Job: carry 13 A from the line pin of a UK plug up to the first fuse clip. Datum: line pin's axis, plug face z = 0, fuse toward +y.

- Post 1 at (0, 0), shoulder at z = 5.7. Post 2 at (3.9, 10.9), shoulder at z = 11.7.
- Both posts have 2.1 mm tails, spread into 3.6 mm heads that leave 0.8 mm above the shoulder. The riveting tool comes from above.
- Between them stands a plastic block: its face is at y = 4.7, its top at z = 11.5.
- Walls at x = -4.6 and 7.4, and at y = 15.6.
- Ceiling at z = 15.5.
- Continuous current, closed plug, no air flow, no solder.
- 100,000 a year.

One strip with a single step does it: flat on the line pin's shoulder, up 6 mm in front of the block, then flat over its top to the second post. A wire with two terminals would add two crimps in the same space.

C260 brass, 0.8 mm thick, fits under both heads; it is stamped in a progressive die and tinned. The strip is 10.3 mm wide, because the posts are 3.9 apart sideways and each needs metal all round its 2.2 mm hole. That gives 8.2 mm², or 1.6 A/mm².

The riser's middle is at y = 3.5. The lower bend therefore starts 2.3 mm from the pin's axis, outside the 1.8 mm radius of the riveted head. Both bends have an inside radius of 0.8. The upper one clears the block's top edge by 0.2 mm, of which the usual ±0.1 mm on a bend leaves 0.1. With the riser 0.4 mm nearer the block, the bend would clear that edge by only 0.08 mm: some links would touch it and might not lie flat on the shoulder. That corner of the block must stay free of flash.

CAD program (FreeCAD, mm):

```python
"""Line link."""

import math

import FreeCAD as App
import Part
from FreeCAD import Vector

PIN_PITCH = 22.2
LINE = (PIN_PITCH / 2, 0)
STAND_OFF = 0.2
RIVET_HOLE = 2.2
CORD_Z = 11.5  # top of the plastic block
BOSS_Z = 5.5
CAP_TOP = 18
FUSE_L = 25.4
FUSE_AT = Vector(5.5, 10.9, 4.9)
CLIP_W = 6.4
CLIP_XS = (FUSE_AT.x + (FUSE_L - CLIP_W) / 2, FUSE_AT.x - (FUSE_L - CLIP_W) / 2)
LUG_T = 0.8
LUG_W = 6.4
LINK_R = 0.8
LINK_STEP = 3.5  # middle of the riser; keeps the upper bend 0.2 clear of the block's edge
PIN_SHOULDER, RIVET_SHOULDER = BOSS_Z + STAND_OFF, CORD_Z + STAND_OFF
LINK_XS = (LINE[0] - LUG_W / 2, CLIP_XS[0] + LUG_W / 2)


def make_line_link():
    """Steps up from the line pin's tail to the first fuse clip's rivet.

    The origin is midway between the plug's two power pins; the line pin's axis, the brief's datum, is at x = 11.1.
    """
    inner, outer = LINK_R, LINK_R + LUG_T
    start, end = -LUG_W / 2, FUSE_AT.y + LUG_W / 2
    riser_near, riser_far = LINK_STEP - LUG_T / 2, LINK_STEP + LUG_T / 2

    def point(y, z):
        return Vector(LINK_XS[0], y, z)

    # centres of the two bends, and the direction from the lower one to the middle of its arcs
    lower = point(riser_far - outer, PIN_SHOULDER + outer)
    upper = point(riser_near + outer, RIVET_SHOULDER - inner)
    diagonal = Vector(0, math.sqrt(0.5), -math.sqrt(0.5))

    p1 = point(start, PIN_SHOULDER)
    p2 = point(lower.y, PIN_SHOULDER)
    p3 = point(riser_far, lower.z)
    p4 = point(riser_far, upper.z)
    p5 = point(upper.y, RIVET_SHOULDER)
    p6 = point(end, RIVET_SHOULDER)
    p7 = point(end, RIVET_SHOULDER + LUG_T)
    p8 = point(upper.y, RIVET_SHOULDER + LUG_T)
    p9 = point(riser_near, upper.z)
    p10 = point(riser_near, lower.z)
    p11 = point(lower.y, PIN_SHOULDER + LUG_T)
    p12 = point(start, PIN_SHOULDER + LUG_T)

    profile = Part.Wire([
        Part.makeLine(p1, p2),
        Part.Arc(p2, lower + diagonal * outer, p3).toShape(),
        Part.makeLine(p3, p4),
        Part.Arc(p4, upper - diagonal * inner, p5).toShape(),
        Part.makeLine(p5, p6),
        Part.makeLine(p6, p7),
        Part.makeLine(p7, p8),
        Part.Arc(p8, upper - diagonal * outer, p9).toShape(),
        Part.makeLine(p9, p10),
        Part.Arc(p10, lower + diagonal * inner, p11).toShape(),
        Part.makeLine(p11, p12),
        Part.makeLine(p12, p1),
    ])
    link = Part.Face(profile).extrude(Vector(LINK_XS[1] - LINK_XS[0], 0, 0))

    for x, y in (LINE, (CLIP_XS[0], FUSE_AT.y)):
        link = link.cut(Part.makeCylinder(RIVET_HOLE / 2, CAP_TOP, Vector(x, y, 0)))
    return link


result = make_line_link()
Part.show(result)
```
